This is the moving blade of a pair of left-handed scissors. From the pivot axis, with x toward the tips and z = 0 on its inner face, it turns on a fixed 5.9 mm journal, while an 8 mm collar presses it with about 90 N against an opposing blade. That blade's edge runs from (12, -7.1) through (52, -4.6) to the tips at x = 93; the two must press together wherever they cross and overlap when shut. Behind the pivot a plastic handle is moulded round it. The handle's neck is 7 to 8 mm thick, about 11 mm wide at x = -22 and 18 mm at x = -46, and would sink if left solid. The thumb loop's soft lining begins at about (-55, 20), and the loop's centre is at (-75, 29). The hand puts up to 150 N there, with the cut blocked anywhere. The blade gets wet. We need 500,000 a year.

Wet use and a lasting edge call for 420 stainless steel, hardened to about 53 HRC. The flat outline is blanked from strip and ground to 1.8 mm.

The inner face is hollowed by 0.15 mm in one arc, from 12 mm behind the pivot to the tip. A flat face would not press at the crossing point. Grinding the arc after hardening keeps the quench's warp out of it.

A 16 degree bevel thins the blade to a 0.5 mm land, which carries a 60 degree edge along the upper side. The pivot hole is 6 mm, for 0.1 mm of play.

The tang flares and forks to fill the neck, and stops short of the lining. Plastic keys through two 3 mm holes and round a 7.2 mm waist. At 150 N and a 59 mm lever the waist sees 8,850/15.6 = 570 MPa, well within hardened steel.

The part in CadQuery (millimetres):

```python
"""Thumb blade."""

from math import radians, sin, tan
import cadquery as cq

BLADE_T = 1.8  # ground from 2.2 mm strip
RIDE, BOW = -12, 0.15  # once hard, each inner face is ground so deep in one arc, from its ride behind the pivot to its tip
TIP = 93
THUMB_BLADE = [(-9.7, -8.3, 1), (53, -5.5, 600), (TIP, -1.2, 1), (TIP, 1.25, 1), (52, 5.25, 1600), (-16.5, 8.8, 3)]
THUMB_TANG = [(-21, 11.6, 5), (-41, 17.2, 20), (-53, 26.5, 1.5), (-52, 15.5, 10), (-63, 9.6, 1.5), (-22.8, 4.4, 4)]
TANG_HOLE = 3  # the handle's plastic keys through two in each tang
THUMB_KEYS = [(-35, 11), (-44, 13.5)]
EDGE = [(12, 7.1), (52, 4.6), (TIP + 3, 0.7)]  # the thumb blade's cutting edge, an arc; the finger blade's is its mirror
EDGE_ANGLE = 60
BEVEL_ANGLE, BEVEL_LAND = 16, 0.5  # the broad bevel, and the thickness that it leaves at the edge
BEVEL_START = 0.06  # share of the edge in which the bevel runs out
WHEEL_OUT = 4  # the grinding wheel's path lies so far outside the edge
PIVOT_HOLE = 6


def outline(corners):
    """A closed outline through corners (x, y, radius)."""
    points = [cq.Vector(x, y, 0) for x, y, _ in corners]
    line = cq.Workplane("XY")
    for i, (_, _, radius) in enumerate(corners):
        corner = points[i]
        back = (points[i - 1] - corner).normalized()
        ahead = (points[(i + 1) % len(points)] - corner).normalized()
        half = back.getAngle(ahead) / 2
        start = corner + back * (radius / tan(half))
        middle = corner + (back + ahead).normalized() * (radius / sin(half) - radius)
        end = corner + ahead * (radius / tan(half))
        line = line.lineTo(start.x, start.y) if i else line.moveTo(start.x, start.y)
        line = line.threePointArc((middle.x, middle.y), (end.x, end.y))
    return line.close()


def wheel(angle, land, start):
    """What a wheel grinds off along the edge: a slope that leaves that land at the edge and runs out in a curve."""
    edge = cq.Edge.makeThreePointArc(*(cq.Vector(x, y, 0) for x, y in EDGE))
    middle = (start + 1) / 2

    def at(t, out, along=0):
        """The point so far outside the edge, and so far along its tangent, at a share t of its length."""
        p, d = edge.positionAt(t), edge.tangentAt(t)
        return (p.x + d.x * along - d.y * out, p.y + d.y * along + d.x * out)

    slots = []
    for z in (-0.1, BLADE_T + 0.1):
        r = WHEEL_OUT + (z - land) / tan(radians(angle))
        near, far = WHEEL_OUT - r, WHEEL_OUT + r
        slots.append(
            cq.Workplane("XY", origin=(0, 0, z))
            .moveTo(*at(start, near))
            .threePointArc(at(middle, near), at(1, near))
            .threePointArc(at(1, WHEEL_OUT, r), at(1, far))
            .threePointArc(at(middle, far), at(start, far))
            .threePointArc(at(start, WHEEL_OUT, -r), at(start, near))
            .close()
            .val()
        )
    return cq.Workplane(obj=cq.Solid.makeLoft(slots, True))


def bow():
    """What is ground out of the inner face."""
    return (
        cq.Workplane("XZ")
        .moveTo(RIDE, 0)
        .threePointArc(((RIDE + TIP) / 2, BOW), (TIP, 0))
        .close()
        .extrude(10, both=True)
    )


def make_thumb_blade():
    # The collar's 90 N draws the two bows together at the pivot, which springs each blade by 0.5 at its tip, so the edges press
    # wherever they cross. The blades are drawn unsprung, touching at rides and tips
    return (
        outline(THUMB_BLADE + THUMB_TANG)
        .pushPoints(THUMB_KEYS)
        .circle(TANG_HOLE / 2)
        .moveTo(0, 0)
        .circle(PIVOT_HOLE / 2)
        .extrude(BLADE_T)
        .cut(wheel(BEVEL_ANGLE, BEVEL_LAND, BEVEL_START))
        .cut(wheel(EDGE_ANGLE, 0, 0))
        .cut(bow())
    )


result = make_thumb_blade()
```
